- Hides and protects a block of air valves on a machine's deck, facing the operator.
- Datum: deck top, centre of the valve block; x along the front, y to the rear.
- Valve block: 140 x 38 mm, 78 mm high. Tubes and leads leave it at the rear and through the deck behind it.
- Deck: two 6.6 mm holes at x = ±92.5, y = -2, reached from below.
- Our standard weld-in lug is 30 mm wide and 6 mm thick, with an M6 thread 25 mm from its welded edge.
- Room: conveyor supports at x = -120 and x = +124, a profile at y = 29, a guide rail 115 mm above the deck.
- No load but a hand's touch. Dry indoor air.
- 120 a year.

At 120 a year a cover like this is laser cut and bent; a drawing tool wouldn't pay. I use 1.5 mm DC01 with a front, two ends and a top, and leave the rear and the underside open for tubes and leads.

The fixing sets the length. A lug on each deck hole meets the end wall 92.5 + 25 = 117.5 mm from the middle, so the cover is 235 mm inside and 238 mm outside. That fits the 244 mm between the supports. No screw shows, since both come up through the deck.

It is 98 mm high and 50 mm deep, which leaves 18.5 mm over the valves. The bends have a 1.5 mm inner radius. At the two upper corners the flanges' flats run on past their bends to within 0.3 mm of each other, so the corners are nearly closed. It is powder coated after the lugs are welded in.

CAD program (OpenSCAD, mm):

```openscad
// Valve cover. Lies on its front, with its top toward -y.
//
// The origin is the middle of the front's outer face; on the machine that is 26 mm in front of the valve block's centre and 49 mm above the deck.

$fn = 96;

SKIN = 1.5;  // sheet
VALVE_L = 238;
VALVE_D = 50;
VALVE_H = 98;

eps = 0.01;

// Points of an arc about the bend's centre.
function arc(radius, centre, from, to) =
    let (n = $fn / 4)
    [for (i = [0:n])
        let (a = from + (to - from) * i / n)
        [radius * cos(a), centre + radius * sin(a)]];

// A flange bent up from the middle of a sheet's edge, out along +x; its flat may be wider than its bend, to close a corner.
module flange(width, height, t, wider = [0, 0]) {
    r = t;
    rotate([90, 0, 0]) {
        // bend, run slightly into the sheet and the flat
        linear_extrude(width, center = true)
            polygon(concat(
                [[-eps, 0]],
                arc(r + t, r + t, -90, 0),
                [[r + t, r + t + eps], [r, r + t + eps]],
                arc(r, r + t, 0, -90),
                [[-eps, t]]
            ));
        // flat
        translate([r, r + t, -width / 2 - wider[0]])
            cube([t, height - r - t, width + wider[0] + wider[1]]);
    }
}

// A sheet on z = 0 with flanges up on the east, west and south sides; sizes are outside, and corners are left open to weld.
module pan(length, width, height, t) {
    x1 = length / 2 - 2 * t;
    y0 = -width / 2 + 2 * t;
    y1 = width / 2;
    wider = t - 0.2;

    translate([-x1, y0, 0])
        cube([2 * x1, y1 - y0, t]);

    // E
    translate([x1, (y0 + y1) / 2, 0])
        flange(y1 - y0, height, t, [0, wider]);
    // W
    translate([-x1, (y0 + y1) / 2, 0])
        rotate(180)
            flange(y1 - y0, height, t, [wider, 0]);
    // S
    translate([0, y0, 0])
        rotate(-90)
            flange(2 * x1, height, t, [wider, wider]);
}

pan(VALVE_L, VALVE_H, VALVE_D, SKIN);
```
